Balls of 48 to 50 mm leave a dog ball launcher through this piece, which also trims the hole in the housing. Take the centre of the mouth as datum, on the barrel's axis. The housing's doubly curved skin crosses the axis 0.5 mm behind it and has a round seat there, 95.4 mm across and 1.25 mm deep, about a hole that is some 88 mm wide at the surface. Behind, the barrel of 55 mm bore ends in a socket of 63.2 mm bore, open at 24 mm and closed at 33.6 mm. Two sprung tongues on the barrel, 12 mm wide, lie 31.2 mm to each side of the axis; their barbs reach in to 29.7 mm, 20.5 mm behind the datum. The piece is pushed in last, from outside, must resist a dog's nose and must come out by hand to clear a jam. Yearly need: 50,000.

One ABS moulding does both jobs: a flange that covers the hole and a sleeve that carries the bore on. The flange is 95 mm across, follows the skin and stands 0.5 mm proud of it, so a small error in height does not show as a sunken edge.

The sleeve is 56.2 mm inside at its inner end and widens outward by 1° a side. Coming from a 55 mm bore, the ball meets no raised edge, and the core draws forward. A 2.2 mm radius rounds the mouth.

Outside, the sleeve ends 33 mm back, 0.6 mm short of the socket's floor, so the flange seats first. Its wall is 2.6 mm because a notch on each side takes the barbs and still leaves about 1.2 mm. The barbs' sloping backs bear on the notches' edges and let go at a firm pull, which I estimate at 30 to 50 N and will test.

The flange's edge gives a hand nothing to pull on, as it stands only 0.5 mm proud, and at a friction of 0.3 fingers spread in the smooth sleeve would have to press outward with 100 to 170 N in all. So the flange has a finger tab on its left and right, each 20 mm wide and 3 mm thick, reaching 12 mm past the flange's edge. The housing falls away to the sides: along the axis, a fingertip has 10 mm of room over it at a tab's tightest corner and 20 mm at the middle of its tip.

At a pull of 50 N each tab takes 25 N at its middle, 22 mm outside the sleeve. A strip of the bare 1.75 mm flange as wide as the tab would bend there at about 54 MPa, and ABS yields at about 40. So two 2 mm ribs run from each tab over the sleeve's wall and end 0.8 mm outside the bore, clear of the ball. They hand the bending to that wall: 25 N at 24 mm from its middle, on a strip 20 mm wide and 2.6 mm thick, makes about 27 MPa. The stress peaks under the ribs, so I will look for whitening there in the pull test.

A tab lifted alone tilts the piece about the flange's far edge and frees it at about half the pull, 14 to 24 N. That helps a hand, but also a dog's nose that gets behind a tab, so I will test this too.

CAD program (FreeCAD, mm):

```python
"""Muzzle. Built about the barrel's axis, z out of the mouth."""

import math
import FreeCAD as App
import Part
from FreeCAD import Vector


def sin(degrees):
    return math.sin(math.radians(degrees))


def cos(degrees):
    return math.cos(math.radians(degrees))


def tan(degrees):
    return math.tan(math.radians(degrees))


SIDES = (1, -1)  # the launcher's left (+x) and right
DRAFT = 1
WALL = 2  # of the inner mouldings
ROOT_R = 0.6
PLAY = 0.2  # a side, between mouldings
BODY_ROWS = [  # z, half width, front, rear, y of the widest place
    (16, 103, -128, 128, -1),
    (80, 100.5, -117, 125.5, 4),
    (145, 93, -96, 116, 10),
    (210, 75.5, -48, 87, 16),
]
BODY_FULLNESS = 2.2  # 2 would be an ellipse
LOBE_AT, LOBE_SIZE, LOBE_TURN = (53.5, -1, 9), (59.5, 114, 67.5), 18.5
LOBE_WEIGHT, LOBE_BLEND = 0.6, 0.11
SKIN_LEVELS = [*range(12, 92, 4), *range(92, 213, 8)]
SKIN_POINTS = 96
LAP = 1.25
LAUNCH = 35
MOUTH_Y, MOUTH_Z = -100, 137.5
BARREL = App.Placement(Vector(0, MOUTH_Y, MOUTH_Z), App.Rotation(Vector(1, 0, 0), 90 - LAUNCH))  # z out of the mouth
THROAT_Y = 27
FLANGE_R = 47.5
FLANGE_PROUD = 0.5
MOUTH_R, MOUTH_EDGE_R, SLEEVE_END = 28.7, 2.2, 33
SLEEVE_WALL = 2.6
SLEEVE_R = MOUTH_R + SLEEVE_WALL - SLEEVE_END * tan(DRAFT)  # outside, at its end
CATCH_TIP = 17.5
BARB_AT, BARB_H, BARB_RAMP = 20.5, 1.2, 62  # the muzzle goes in with about 15 N and pulls out with 30 to 50 N
BARB_X = MOUTH_R + SLEEVE_WALL - BARB_AT * tan(DRAFT) - BARB_H
NOTCH_FROM, NOTCH_TO = CATCH_TIP - 0.3, BARB_AT + BARB_H / tan(BARB_RAMP)  # the ramp bears on the notch's edge
PULL_W, PULL_T, PULL_REACH, PULL_R = 20, 3, 12, 4  # finger tabs on the flange's left and right; their reach past its edge, and their corners
PULL_Z, PULL_FOOT = 1, -16  # the tabs' backs, 10 or more over the housing; where they are drawn from, inside the skin
PULL_RIB_R = MOUTH_R + 0.5  # the tabs' ribs end here, over the sleeve's wall and outside the bore


def body_row(z):
    """The egg's sizes at z, on one cubic through the rows."""
    weights = [math.prod((z - b[0]) / (a[0] - b[0]) for b in BODY_ROWS if b is not a) for a in BODY_ROWS]
    return [sum(w * row[k] for w, row in zip(weights, BODY_ROWS)) for k in range(1, 5)]


def beyond_skin(x, y, z):
    """Zero on the skin and negative inside it."""
    half, front, rear, widest = body_row(z)
    reach = widest - front if y < widest else rear - widest
    egg = (abs(x / half) ** BODY_FULLNESS + abs((y - widest) / reach) ** BODY_FULLNESS) ** (1 / BODY_FULLNESS) - 1
    dx, dy, dz = abs(x) - LOBE_AT[0], y - LOBE_AT[1], z - LOBE_AT[2]
    spot = dx * cos(LOBE_TURN) + dy * sin(LOBE_TURN), dy * cos(LOBE_TURN) - dx * sin(LOBE_TURN), dz
    lobe = LOBE_WEIGHT * (math.hypot(*(p / size for p, size in zip(spot, LOBE_SIZE))) - 1)
    return min(egg, lobe) - max(LOBE_BLEND - abs(egg - lobe), 0) ** 3 / (6 * LOBE_BLEND**2)


def under_skin(inset, z, turn):
    """The point at z that lies inset under the skin, turn degrees round from the rear."""
    r, step = 80, 0.01
    for _ in range(14):
        x, y = r * sin(turn), THROAT_Y + r * cos(turn)
        here = beyond_skin(x, y, z)
        rise = math.hypot(*(beyond_skin(*near) - here for near in ((x + step, y, z), (x, y + step, z), (x, y, z + step)))) / step
        r -= here / rise + inset
    return Vector(x, y, z)


def outline(inset, z):
    """Points all round the skin; they stand closer together at the front."""
    turns = [360 * k / SKIN_POINTS for k in range(SKIN_POINTS // 2 + 1)]
    half = [under_skin(inset, z, turn + 14 * sin(turn)) for turn in turns]
    return half + [Vector(-p.x, p.y, p.z) for p in half[-2:0:-1]]


def lofted(sections):
    """A smooth solid through closed splines."""
    wires = []
    for points in sections:
        curve = Part.BSplineCurve()
        curve.interpolate(Points=points, PeriodicFlag=True, Parameters=[float(k) for k in range(len(points) + 1)])
        wires.append(Part.Wire([curve.toShape()]))
    return Part.makeLoft(wires, True, False, False, 8)


def skin(inset):
    """The skin's solid in the barrel's frame."""
    return lofted([outline(inset, z) for z in SKIN_LEVELS]).transformed(BARREL.inverse().toMatrix())


def peg(z, d, long, draft=DRAFT):
    """A round pin on the axis that starts at z with the diameter d and widens upward by the draft."""
    return Part.makeCone(d / 2, d / 2 + long * tan(draft), long, Vector(0, 0, z))


def rounded_rectangle(w, d, r, z):
    x, y, k = w / 2, d / 2, r * (1 - math.sqrt(0.5))
    return Part.Wire([
        Part.LineSegment(Vector(r - x, -y, z), Vector(x - r, -y, z)).toShape(),
        Part.Arc(Vector(x - r, -y, z), Vector(x - k, k - y, z), Vector(x, r - y, z)).toShape(),
        Part.LineSegment(Vector(x, r - y, z), Vector(x, y - r, z)).toShape(),
        Part.Arc(Vector(x, y - r, z), Vector(x - k, y - k, z), Vector(x - r, y, z)).toShape(),
        Part.LineSegment(Vector(x - r, y, z), Vector(r - x, y, z)).toShape(),
        Part.Arc(Vector(r - x, y, z), Vector(k - x, y - k, z), Vector(-x, y - r, z)).toShape(),
        Part.LineSegment(Vector(-x, y - r, z), Vector(-x, r - y, z)).toShape(),
        Part.Arc(Vector(-x, r - y, z), Vector(k - x, k - y, z), Vector(r - x, -y, z)).toShape(),
    ])


def rectangle(w, d, y, z):
    corners = [(-w / 2, -d / 2), (w / 2, -d / 2), (w / 2, d / 2), (-w / 2, d / 2), (-w / 2, -d / 2)]
    return Part.makePolygon([Vector(px, y + py, z) for px, py in corners])


behind = Part.makeCylinder(FLANGE_R + 5, 2 * SLEEVE_END + 20, Vector(0, 0, -SLEEVE_END - 10))
behind = behind.common(skin(LAP))
behind = behind.cut(peg(-SLEEVE_END, 2 * SLEEVE_R, 60))

lean = (PULL_Z - PULL_FOOT) * tan(DRAFT)
length, width = 2 * (FLANGE_R + PULL_REACH + lean), PULL_W + 2 * lean
top = PULL_Z + PULL_T
inset = (top - PULL_FOOT) * tan(DRAFT)
tabs = Part.makeLoft([
    rounded_rectangle(length, width, PULL_R, PULL_FOOT),
    rounded_rectangle(length - 2 * inset, width - 2 * inset, PULL_R - inset, top),
], True, True)
tabs = tabs.makeFillet(1, [e for e in tabs.Edges if e.BoundBox.ZMin > top - 0.1])
tabs = tabs.cut(peg(PULL_FOOT, 2 * (FLANGE_R - PULL_T), 30))

# ribs that carry the pull to the sleeve
length, width = 2 * FLANGE_R - PULL_T, WALL + 2 * lean
inset = (top - 1 - PULL_FOOT) * tan(DRAFT)
for side in SIDES:
    y = side * PULL_W / 4
    rib = Part.makeLoft([
        rectangle(length, width, y, PULL_FOOT),
        rectangle(length - 2 * inset, width - 2 * inset, y, top - 1),
    ], True, True)
    tabs = tabs.fuse(rib)
tabs = tabs.removeSplitter()
tabs = tabs.cut(peg(PULL_FOOT, 2 * PULL_RIB_R, 30))
tabs = tabs.cut(peg(PULL_Z, 2 * PULL_RIB_R, 4, 45))

room = PULL_Z - PULL_FOOT  # for the fingertips; it starts at the flange's edge, so that the mould needs no slide here
tabs = tabs.cut(Part.makeCylinder(2 * FLANGE_R, room, Vector(0, 0, PULL_FOOT)).cut(peg(PULL_FOOT, 2 * FLANGE_R, room)))
tabs = tabs.cut(skin(0).cut(peg(-SLEEVE_END, 2 * (SLEEVE_R - 0.5), 60)))  # the ribs' ends stay rooted in the sleeve's wall

muzzle = Part.makeCylinder(FLANGE_R, 2 * SLEEVE_END, Vector(0, 0, -SLEEVE_END))
muzzle = muzzle.common(skin(-FLANGE_PROUD))
muzzle = muzzle.cut(peg(-SLEEVE_END, 2 * (SLEEVE_R - SLEEVE_WALL), 60))

# the mouth's edge is the shorter wire of the flange's face
face = max([f for f in muzzle.Faces if isinstance(f.Surface, Part.BSplineSurface)], key=lambda f: f.Area)
muzzle = muzzle.makeFillet(MOUTH_EDGE_R, min(face.Wires, key=lambda w: w.Length).Edges)
muzzle = muzzle.cut(behind)

# the sleeve's root is the shorter wire of the flange's back
spot = Part.Vertex(0, FLANGE_R - 5, -SLEEVE_END / 2)
back = min([f for f in muzzle.Faces if isinstance(f.Surface, Part.BSplineSurface)], key=lambda f: f.distToShape(spot)[0])
muzzle = muzzle.makeFillet(ROOT_R, min(back.Wires, key=lambda w: w.Length).Edges)

# the sleeve's end, outside
end = [e for e in muzzle.Edges if e.BoundBox.ZMax < -SLEEVE_END + 0.1 and e.Length > 2 * math.pi * (SLEEVE_R - 1)]
muzzle = muzzle.makeChamfer(0.6, end)

for side in SIDES:  # notches for the barrel's barbs
    x = side * (BARB_X - PLAY + WALL)
    muzzle = muzzle.cut(Part.makeBox(2 * WALL, SLEEVE_R, NOTCH_TO - NOTCH_FROM, Vector(x - WALL, -SLEEVE_R / 2, -NOTCH_TO)))
muzzle = muzzle.fuse(tabs).removeSplitter()

result = muzzle
Part.show(result)
```
